- Inner cross wall at the end of a roller bed. It carries the motor of a swinging skid stop, backs the stop's heel and supports a cover's end.
- Datum: the bed's middle; heights from the side frames' lower flange, on which the wall stands.
- Frame webs 460 mm to each side, 155 mm high, with a 6 mm inside radius at the flange.
- Cover 620 mm wide, underside at 186 mm. Skid runners pass above the frames, from 375 mm outward.
- Motor shaft 25 mm in diameter, 170 mm to one side at 90 mm height; four M6 screws on a 90 mm square.
- The open stop's 33 mm absorber, with a lock nut 47 mm over its corners, lies 56 mm to the other side, at 172 mm height.
- Two spacers tie the wall to a thick end plate, 240 mm to the motor's side and 120 to the other.
- The heel pushes 4.3 kN at the middle.
- 40 a year.

Everything here attaches to one flat plane, so a laser-cut plate does it all. With the heel pushing between two spacers 360 mm apart, 12 mm of S355 sees 4,300 × 120 × 240 / 360 over 150 × 12² / 6 = 96 MPa. The thickness also leaves enough thread for the M6 screws.

The body is 920 × 150 mm and is welded between the webs. Its corners are cut by 10 mm, which clears the frames' fold.

In the middle a crest rises 36 mm to the cover's level. It is 620 mm wide on top and slopes at 45 degrees to 692 at its foot, so it ends 346 mm out and the runners pass beside it.

A 70 mm notch, 41 mm deep, lets the open stop's absorber lie in the crest; its nut stays 3 mm clear. The shaft's hole is 27 mm, so the shaft turns free.

The model, in FreeCAD:

```python
"""Stop wall. Its crest carries the cover's end.

Y points up; the origin lies at the bed's middle, 75 above the frames' lower flange, in the face that takes the motor.
"""

import FreeCAD as App
import Part
from FreeCAD import Vector

BEAM_H = 180
BEAM_Z = 400
BEAM_BOTTOM = BEAM_Z - BEAM_H / 2
OPEN = 640
LUG_H = 48
CHANNEL_H = 40
BASE_T = 12
PIVOT_Z = BEAM_BOTTOM + BASE_T + LUG_H
PLATFORM_T = 12
PLATFORM_TOP = PIVOT_Z + OPEN + LUG_H + PLATFORM_T
BED_W = 930
BED_H = 160
BED_T = 5
BED_INSIDE = BED_W / 2 - BED_T
BED_BOTTOM = PLATFORM_TOP + CHANNEL_H
BED_TOP = BED_BOTTOM + BED_H
ROLLER_Z = BED_TOP - 32
PULLEY_RIM = 106
WALL_T = 12
BLADE_Y = 170
BLADE_UP = 95
NOTCH_W = 70
NOTCH_Y = -50
WALL_H = BED_H - 2 * BED_T
ACTUATOR_BOLTS = 90
ACTUATOR_SHAFT = 25
COVER_SEAT = ROLLER_Z + PULLEY_RIM / 2 + 10
COVER_TONGUE_W = 620
SIDES = (-1, 1)


def grid(dx, dy):
    return [(i * dx / 2, j * dy / 2) for i in SIDES for j in SIDES]


def holes(part, d, points, depth):
    """Round holes through the part, up from z = 0."""
    return part.cut([Part.makeCylinder(d / 2, depth, Vector(x, y, 0)) for x, y in points])


def wall_outline(crest_w, crest_h):
    """A wall between the side frames, with a crest that rises between the runners."""
    x, y, c = BED_INSIDE, WALL_H / 2, 10
    right = [
        (x - c, -y),
        (x, -y + c),
        (x, y - c),
        (x - c, y),
        (crest_w / 2 + crest_h, y),
        (crest_w / 2, y + crest_h),
    ]
    points = right + [(-px, py) for px, py in reversed(right)]
    return Part.Face(Part.makePolygon([Vector(px, py, 0) for px, py in points + points[:1]]))


def block(w, h, corner, z0, z1, at=(0, 0)):
    box = Part.makeBox(w, h, z1 - z0, Vector(at[0] - w / 2, at[1] - h / 2, z0))
    upright = [e for e in box.Edges if e.BoundBox.ZLength > (z1 - z0) / 2]
    return box.makeFillet(corner, upright) if corner else box


crest, up = COVER_SEAT - BED_TOP + BED_T, BLADE_UP - BED_H / 2
wall = wall_outline(COVER_TONGUE_W, crest).extrude(Vector(0, 0, WALL_T))
wall = wall.cut(block(NOTCH_W, 2 * crest + 10, 10, 0, WALL_T, at=(NOTCH_Y, WALL_H / 2 + crest)))
wall = holes(wall, ACTUATOR_SHAFT + 2, [(BLADE_Y, up)], WALL_T)
wall = holes(wall, 6, [(BLADE_Y + x, up + y) for x, y in grid(ACTUATOR_BOLTS, ACTUATOR_BOLTS)], WALL_T)

result = wall
Part.show(result)
```
